Design the motor shaft of a robot joint; 200 a year. It turns at up to 2,400 rpm, driving a reducer in front and carrying a brake behind. Lengths are from the joint's output face:

- Wave generator: bore Ø24 with a flat 11.4 from the axis, ending at 60. The shaft may start at 43.
- Seal lip: Ø25, between 61 and 65, with grease in front of it.
- Ball bearings: bore Ø25, width 7, at 68 to 75 and 115 to 122. The rear one takes the thrust.
- Magnet ring: bore Ø27.84, 80 to 112, glued on.
- Brake hub: bore Ø22, from 122. It must press against the rear bearing's inner ring.
- A thin bearing inside the hub begins at 136.2.
- A cable tube, Ø17, passes through the middle at a different speed.

Peak motor torque is 3.8 N m; a brake stop gives 4.3 N m.

Torque hardly matters here. A brake stop gives about 4 MPa in the thinnest seat. Room and wear decide: the cable tube needs a Ø18 bore for 0.5 mm of air a side, and the rear seat is only Ø22, so 2 mm of wall is left for a press fit, and a seal rubs farther forward. That calls for steel, 42CrMo4.

The shaft is drilled through and turned from both ends, 92.7 mm long. The seal's track is then hardened, because the lip rubs at about 3 m/s, and the seats are ground.

Between the bearings the shaft is Ø27.8, which gives each inner ring a 1.4 mm shoulder. A collar Ø30.8 places the magnet ring. The rear bearing's seat stops 0.3 mm short of the bearing's face, so the hub surely meets the ring. The tail ends 0.5 mm before the thin bearing. In front, a milled flat drives the wave generator.

The part in CadQuery (millimetres):

```python
"""Large rotor shaft."""

import cadquery as cq

GRIP = 0.02
BALL_GRIP = 0.005
STANDOFF = 18
READ_H = 4
READ_GAP = 0.3
ENCODER_T = 3
PRELOAD_H = 2

ball, tube, tube_ball, tail_r = (25, 37, 7), (7, 8.5), (17, 23, 4), 11
ring_w, cup_l, spline_w, stator_l = 18, 42, 17, 40

gear_z = ring_w + cup_l
wave_z, front_z = gear_z - spline_w, gear_z + 6 + PRELOAD_H
motor_z = front_z + ball[2]
plate_z = motor_z + stator_l + 3
rear_z, back_z = plate_z - 3, plate_z + ball[2] + 1.5
hub_z = rear_z + ball[2]
shaft_r = ball[0] / 2

SHAFT_FLAT = 0.6
ENCODER_Z = STANDOFF - READ_H - READ_GAP - ENCODER_T
TUBE_BALL_Z = ENCODER_Z + ENCODER_T - tube_ball[2]


def half_section(*corners):
    """A sketch to revolve about z: corners (r, z), or (r, z, chamfer)."""
    points = []
    for before, corner, after in zip(corners[-1:] + corners, corners, corners[1:] + corners[:1]):
        here = cq.Vector(*corner[:2])
        if corner[2:]:
            points += [here + (cq.Vector(*other[:2]) - here).normalized() * corner[2] for other in (before, after)]
        else:
            points.append(here)
    return cq.Workplane("XZ").polyline([(p.x, p.y) for p in points]).close()


def drive_flat():
    """What the flat takes off the shaft under the wave generator."""
    x0, x1 = shaft_r - 0.5 - SHAFT_FLAT, shaft_r + 1
    return (
        cq.Workplane("XY", origin=(0, 0, wave_z))
        .center((x0 + x1) / 2, 0)
        .rect(x1 - x0, 16)
        .extrude(gear_z - wave_z)
    )


stock = 0

r, bore, tail_z, end = shaft_r, tube[1] + 0.5, hub_z - 0.3, back_z + TUBE_BALL_Z - 0.5
seat, journal, core, tail = r - 0.5 + GRIP + stock, r + BALL_GRIP + stock, r + 1.4, tail_r + GRIP + stock

result = (
    half_section(
        (bore, wave_z), (seat, wave_z, 0.3), (seat, gear_z),
        (journal, gear_z, 0.2), (journal, motor_z),
        (core, motor_z), (core, motor_z + 2),
        (core + 1.5, motor_z + 2), (core + 1.5, motor_z + 5),
        (core, motor_z + 5), (core, rear_z, 0.3),
        (journal, rear_z), (journal, tail_z, 0.2),
        (tail, tail_z), (tail, end, 0.3), (bore, end),
    )
    .revolve(360, (0, 0, 0), (0, 1, 0))
    .cut(drive_flat())
)
```
